Job: the second arbor of a spring-driven train. A brass barrel wheel with 96 teeth of module 0.5 turns it at eight times the barrel's speed, about 16 rpm.

Take x = 0 at the inside face of the left plate. That plate is 1.5 mm thick, with a 2 mm bearing hole. The right plate fills x = 25.7 to 27.2 and has a 3 mm hole. Centre distance to the barrel is 27.15 mm, and the barrel's teeth lie at x = 19.7 to 22.2.

The arbor carries a brass wheel, 1.2 mm thick with a 4 mm bore, between the barrel's teeth and the right plate. Beyond that plate it carries a 2 mm cam with a 2.5 mm bore, at x = 28.2 to 30.2. Neither may slip.

Barrel torque is 0.7 N m in use, and 1.5 N m when someone winds on against a full spring. The pivots get clock oil. Forty a year.

A ratio of eight from 96 teeth asks for a 12-tooth pinion. Unshifted, it would be undercut; a profile shift of 0.3 is just enough to avoid that and matches the 27.15 mm centre distance.

The arbor and pinion are one piece of C45, turned, hobbed and hardened, with pivots and seats ground. At 1.5 N m the tooth load is 1500/24 = 63 N, and a loose pinion this small would leave little metal round its bore.

The diameters step down toward the right, so wheel and cam go on from that end. The wheel's seat is 4.03 mm and the cam's 2.53 mm, each a 0.03 mm press fit. Both seats have a lead-in at their right end. Without one, the wheel's seat would begin with a sharp edge, 0.03 mm larger than the bore, which would shave the brass and loosen the fit: a 0.2 mm chamfer brings that end down to 3.63 mm, so the bore slips over it and centres itself. That still leaves 0.3 mm of shoulder round the plate's hole. The pinion is 3.5 mm long and overlaps the barrel's teeth on both sides. The long shank is 4.8 mm thick, below the pinion's 5.05 mm root, so the hob runs out freely.

Pivots are 1.96 and 2.96 mm. The shoulders are 25.5 mm apart, which leaves 0.2 mm of end play.

The part in CadQuery (millimetres):

```python
"""Second arbor. It lies along z, from left to right; z = 0 is the left pivot's end, at x = -1.5, so z = x + 1.5."""

import math
import cadquery as cq


def polar(r, degrees):
    return (r * math.cos(math.radians(degrees)), r * math.sin(math.radians(degrees)))


PLAY = 0.04
PRESS = 0.03
CHAMFER = 0.3
SEAT_CHAMFER = 0.2  # leads the brass wheel onto its seat, and leaves a shoulder against the right plate
MODULE, BACKLASH, PINION_SHIFT = 0.5, 0.05, 0.3
PINION_TEETH = 12
SECOND_PINION_D = (PINION_TEETH + 2 + 2 * PINION_SHIFT) * MODULE
SECOND_STEPS = ((2 - PLAY, 1.6), (4.8, 19.1), (SECOND_PINION_D, 3.5), (4 + PRESS, 2.9), (3 - PLAY, 2.6), (2.5 + PRESS, 2))


def length_of(steps):
    return sum(length for _, length in steps)


def gear(workplane, teeth, module=MODULE, shift=0):
    """Involute teeth of 20 degrees; the first points along x."""
    r = teeth * module / 2
    pressure = math.radians(20)
    base, tip, root = r * math.cos(pressure), r + module * (1 + shift), r - module * (1.25 - shift)

    def involute(a):
        return math.tan(a) - a

    def half(at):
        return math.degrees(math.pi / 2 / teeth + (2 * shift * module * math.tan(pressure) - BACKLASH) / 2 / r + involute(pressure) - involute(math.acos(min(base / at, 1))))

    def at(radius, side, k):
        return polar(radius, 360 * k / teeth + side * half(radius))

    foot = max(base, root)
    middle = (foot + tip) / 2
    outline = workplane.moveTo(*at(root, -1, 0))
    for k in range(teeth):
        if k > 0:
            outline = outline.lineTo(*at(root, -1, k))
        if foot > root:
            outline = outline.lineTo(*at(foot, -1, k))
        outline = (
            outline.threePointArc(at(middle, -1, k), at(tip, -1, k))
            .lineTo(*at(tip, 1, k))
            .threePointArc(at(middle, 1, k), at(foot, 1, k))
        )
        if foot > root:
            outline = outline.lineTo(*at(root, 1, k))
    return outline.close()


steps = SECOND_STEPS

arbor = cq.Workplane("XY")
for i, (d, length) in enumerate(steps):
    plane = cq.Workplane("XY", origin=(0, 0, length_of(steps[:i])))
    if d == SECOND_PINION_D:
        outline = gear(plane, PINION_TEETH, MODULE, PINION_SHIFT)
    else:
        outline = plane.circle(d / 2)
    arbor = arbor.union(outline.extrude(length))

arbor = arbor.faces("<Z or >Z").edges().chamfer(CHAMFER)

seat_end = length_of(steps[:4])  # the right end of the wheel's seat
arbor = (
    arbor.edges("%CIRCLE")
    .filter(lambda e: abs(e.Center().z - seat_end) < 0.01)
    .sort(lambda e: e.radius())[-1]
    .chamfer(SEAT_CHAMFER)
)

result = arbor
```
